Inside a robot's low chassis, a wheel throws up grit next to screws and belts. Design the cover over that wheel. Datum in mm: x from the wheel's axle, y from the robot's middle, z from the floor.
- The wheel is 100 across and 51 wide, centred on y 89, z 50. Its axle rocks, and its top can rise by 4.
- Two cross beams stand before and behind it, with inner faces at x ±56. The part must also hold them at that distance while they are being assembled.
- M4 screws come through the beams toward the wheel at y 70 and 102, z 97.
- The rocking beam's wings reach out to y 50. The chassis wall is at y 120.5.
- The chassis floor's top is at z 23, and a deck comes down to z 119.
- No load but grit, splashes and assembly forces.
- 200 a year.

A plain U does both jobs. It is laser-cut from 2 mm mild steel, bent twice and powder-coated. Its outer faces are 112 mm apart, so the two beams close on it and are spaced when the screws are tightened.

Inside, the legs stand at x ±54 and leave 4 mm to the wheel. The top's underside is at z 107. That is 7 mm over the resting wheel and about 3 mm at full rock. Its upper face at z 109 stays 10 mm below the deck.

The legs go down to z 25, just over the chassis floor, since most of the grit leaves the wheel low and along its path. The inner side stays open for the axle, and the outer one faces the chassis wall. The guard is 66 mm wide, from y 53 to 119, which covers the wheel and clears the rocking wings.

Each leg has two 5.4 mm holes for M4 clinch nuts, so no one has to hold a nut beside the wheel.

CAD program (OpenSCAD, mm):

```openscad
// Wheel guard.
//
// Stands over the wheel down to just above the chassis floor, keeps its grit from the screws and belts, and spaces the two cross beams.
//
// y = 0 is the guard's own middle, 86 from the robot's middle; x and z are measured as in the brief.

$fn = 96;
eps = 0.01;

SIDES = [1, -1];
THIN = 2;
CLINCH_HOLE_4 = 5.4;
BRIDGE_GAP = 112;
GUARD_W = 66;
GUARD_Z = [25, 109];
GUARD_SCREW_Y = 16;
GUARD_SCREW_Z = 97;
corner = 3;

// An upright outline with round top corners.
module arch(width, bottom, top, r) {
    hull() {
        translate([-width / 2, bottom])
            square([width, top - r - bottom]);
        for (s = SIDES)
            translate([s * (width / 2 - r), top - r])
                circle(r);
    }
}

// The bent sheet, seen along y.
module sheet() {
    difference() {
        arch(BRIDGE_GAP, GUARD_Z[0] - eps, GUARD_Z[1], 2 * THIN);
        arch(BRIDGE_GAP - 2 * THIN, GUARD_Z[0] - 1, GUARD_Z[1] - THIN, THIN);
    }
}

// The legs with their round corners, seen along x.
module leg_outline() {
    hull() {
        translate([-GUARD_W / 2, GUARD_Z[0] + corner])
            square([GUARD_W, GUARD_Z[1] - GUARD_Z[0] - corner + eps]);
        for (s = SIDES)
            translate([s * (GUARD_W / 2 - corner), GUARD_Z[0] + corner])
                circle(corner);
    }
}

module holes(d) {
    for (i = SIDES)
        translate([0, i * GUARD_SCREW_Y, GUARD_SCREW_Z])
            rotate([0, 90, 0])
                cylinder(d = d, h = BRIDGE_GAP + 2 * eps, center = true);
}

module wheel_guard() {
    difference() {
        intersection() {
            rotate([90, 0, 0])
                linear_extrude(GUARD_W + 2 * eps, center = true)
                    sheet();
            rotate([90, 0, 90])
                linear_extrude(BRIDGE_GAP + 2 * eps, center = true)
                    leg_outline();
        }
        holes(CLINCH_HOLE_4);
    }
}

wheel_guard();
```
